We need 4,800 a year of a small tie that keeps a gripper finger from tilting as its main arm swings. It joins two parallel pivots 42.35 mm apart, both 3.97 mm in diameter. One is a brass journal 1.9 mm long, between a collar and a lock nut that must not clamp the tie; the other is a steel pin with a 2.25 mm slot between two sleeves. The main arm lies in the same plane and ends in a round eye of 10 mm diameter. At its nearest, the arm's centre line is 7.9 mm from the tie's. A jam at one fingertip, with the jaws wide open, pulls the tie with up to 661 N. Any two ties must match in length, or the jaws close crooked.

The load is a plain pull and the room is tight, so this is a flat strip with two eyes, laser cut from 2 mm 6061-T6. Two millimetres fits the 2.25 mm slot and stands 0.1 mm proud of the journal, so the nut meets the link and can be backed off to leave it free.

Width comes from the neighbour. Of the 7.9 mm between centre lines, the arm's eye takes 5 and half of a 4.5 mm strip takes 2.25, which leaves about 0.6 mm. The strip then carries 661 / 9 = 73 MPa.

The eyes are 6.4 mm across. Beside the pin that leaves 4.7 mm² and 141 MPa, against a yield of 276. Both holes are reamed to 4 mm in one jig, so all links have the same length, and a small countersink on one face leads the pins in.

The part in CadQuery (millimetres):

```python
"""Link."""

import math
import cadquery as cq

CRANK = 42.5  # arms, hole to hole
LINK_SHORT = 0.15
LINK_L = CRANK - LINK_SHORT
PLATE_T = 2  # thickness of the sheet
EYE_BORE = 4
LEAD_IN, LEAD_IN_ANGLE = 0.3, 90  # at both reamed holes, on one face
BLEND_R = 1
LINK_W, LINK_EYE_D = 4.5, 6.4

eyes = [(0, 0), (0, -LINK_L)]

link = (
    cq.Workplane("XY")
    .moveTo(0, -LINK_L / 2)
    .rect(LINK_W, LINK_L)
    .extrude(PLATE_T)
    .union(cq.Workplane("XY").pushPoints(eyes).circle(LINK_EYE_D / 2).extrude(PLATE_T))
)
link = (
    link.edges("|Z")
    .filter(lambda e: math.isclose(abs(e.Center().x), LINK_W / 2, abs_tol=1e-5))
    .fillet(BLEND_R)
)

result = (
    link.faces(">Z")
    .workplane(origin=(0, 0, PLATE_T))
    .pushPoints(eyes)
    .cskHole(EYE_BORE, EYE_BORE + 2 * LEAD_IN, LEAD_IN_ANGLE)
)
```
